This is the part of a mecanum wheel's roller that touches the floor.
- The wheel must roll round at a radius of 37.5 mm. Its ten rollers sit with their axes at 45 degrees to the axle, crossing at a radius of 30.7 mm.
- It goes on a PA6 core 32.9 mm long: 7 mm across at the ends, 7.3 near the middle, with a collar there 8.6 across and 2 wide.
- Fixed tabs stand square to the roller, 16.7 mm either way from its middle. The core can shift 0.25 mm; the tread must never rub on them.
- Up to 29 N on one roller, on smooth lab floors, with good grip and no rattle from roller to roller.
- The joint to the core is permanent.
- 60,000 a year.

Grip on smooth floors asks for rubber, and a permanent joint on a collared core asks for moulding it in place, so natural rubber is injected round the core and cured there. The collar then sits inside the rubber and stops it creeping along.

The shape follows from the wheel. In the middle the radius is 37.5 - 30.7 = 6.8 mm. Towards the ends the axis comes nearer to the wheel's outline, and at 15.6 mm from the middle a radius of 5 mm just touches it. One arc joins the three points.

Neighbouring rollers hand over 18 degrees from a roller's middle, where the contact is about 15.2 mm along it. A length of 31.2 mm just covers that, so the wheel rolls without a gap. It also leaves 0.85 mm of core bare at each end to keep the rubber off the tabs. The rubber is 2.5 mm thick over the collar and 1.5 at the ends, whose edges are rounded to 0.4 mm.

The model, in build123d:

```python
"""Roller tread. A barrel whose flank follows the wheel's round outline."""

import math
from build123d import *

CUT = Mode.SUBTRACT
WHEEL_R = 37.5
ROLLER_PITCH_R = 30.7
TREAD_L, TREAD_END_R, TREAD_EDGE = 31.2, 5, 0.4
TREAD_R = WHEEL_R - ROLLER_PITCH_R
CORE_D = 7
CORE_L = 32.9
CORE_COLLAR = (8.6, 2)  # round its middle; the tread is moulded on and keyed by it
DRAFT = 0.6


def core_body():
    """The roller core without its bore; it is drafted from its middle"""
    half, (collar_d, collar_w) = CORE_L / 2, CORE_COLLAR
    root = CORE_D / 2 + (half - collar_w / 2) * math.tan(math.radians(DRAFT))
    with BuildPart(mode=Mode.PRIVATE) as body:
        with BuildSketch(Plane.XZ):
            Polygon((0, 0), (collar_d / 2, 0), (collar_d / 2, collar_w / 2), (root, collar_w / 2), (CORE_D / 2, half), (0, half), align=None)
            mirror(about=Plane.XZ)
        revolve(axis=Axis.Z)
    return body.part


half = TREAD_L / 2
with BuildPart() as tread:
    with BuildSketch(Plane.XZ) as section:
        with BuildLine():
            ThreePointArc((TREAD_END_R, -half), (TREAD_R, 0), (TREAD_END_R, half))
            Polyline((TREAD_END_R, half), (0, half), (0, -half), (TREAD_END_R, -half))
        make_face()
        fillet(section.vertices().group_by(Axis.X)[-1], TREAD_EDGE)
    revolve(axis=Axis.Z)
    add(core_body(), mode=CUT)

result = tread.part
```
